Eight of these hang a 0.4 kg fan between two sheet-metal plates, four at each end. They are all that holds it. Datum: the outer face of the fan's flange, in mm.
- The flange is 2.5 thick, with a 4.4 hole.
- The plate is 0.8 thick, also with a 4.4 hole, and its near face must stay 3.5 from the flange.
- At the inlet end a foam seal, squeezed from 5 to 3.5, lies in that gap, with a 10 hole round each mount. It presses on some 2,000 mm² of the fan's face.
- The fan's two stages build up to 450 Pa each, which pushes the fan toward the inlet.
- Rotors turning at up to 10,000 rpm must not shake the plates, and flange and plate must not touch.
- Behind the flange there is open room for 15 or more. Beyond the plate only 1.5 is free once the fan is in place, though there is room to work before that.
- Fitted by hand, without glue or screws.
- Air up to 40 °C, for years.
- 800,000 a year.

Silicone stays soft for years in warm air, and one moulded piece can be spring, spacer and fastener. Each carries 4 N / 8 = 0.5 N of weight. Along the axis, soft foam at some 4 kPa adds 2,000 mm² × 0.004 N/mm² = 8 N, and the air at most 900 Pa × (0.092 m)² = 7.6 N the other way. Should four mounts bear either one alone, that is 2 N each, or 2 N / 15.2 mm² = 0.13 MPa in a 4.4 mm neck; silicone stands several MPa.

The middle is a body 8 mm across and 3.5 mm long, which sets the gap. Necks of 4.4 mm fill both holes, so no metal edge meets the flange.

Behind each hole sits a barb 6 mm across. Pulled by a thin tail, the silicone stretches and slips through the 4.4 mm hole, then swells and holds. The inner tail is 2.6 mm thick, reaches 14 mm behind the flange and stays on, as it fits the room of 15. The barb's cone meets the hole 2.1 mm ahead of its shoulder, when 14 - 2.1 - 2.5 = 9.4 mm stands out behind the flange to grip. A tail of 9 mm would leave only 4.4 mm, too short to pull by hand.

The outer tail is the mould's sprue, so it costs no extra feature. Without it the barb can't be pulled through the plate, so the program draws it, 2.6 mm thick and reaching 15 mm beyond the plate, and the moulder must leave it on. It is cut off after fitting, where the barb's cone ends, and the barb with its stub then ends 1.4 mm beyond the plate. The mould parts along the axis, which frees both barbs without side cores.

CAD program (CadQuery, mm):

```python
"""Isolator. z = 0 on the fan's flange. Pulled in by its tails, a barb snaps behind the flange, another behind the sheet, whose tail is then cut off. Drawn as moulded, before that cut."""

import cadquery as cq

T = 0.8
FAN_HOLE = 4.4
FLANGE = 2.5
GAP = 3.5
TAIL, TAIL_D, STUB = 14, 2.6, 1.4
OUTER_TAIL = 15   # the mould's sprue, left on by the moulder; cut back to STUB after fitting

neck, barb, body, tail, sheet = FAN_HOLE / 2, 3, 4, TAIL_D / 2, GAP + T
inner = [(0, TAIL), (tail, TAIL), (tail, 3.5), (barb, 0.8), (barb, 0), (neck, 0)]
outer = [(neck, 0), (barb, 0), (barb, 0.5), (tail, STUB), (tail, OUTER_TAIL), (0, OUTER_TAIL)]

result = (
    cq.Workplane("XZ")
    .polyline([*[(r, -FLANGE - z) for r, z in inner], (neck, 0), (body, 0), (body, GAP), (neck, GAP), *[(r, sheet + z) for r, z in outer]])
    .close()
    .revolve(360, (0, 0, 0), (0, 1, 0))
)
```
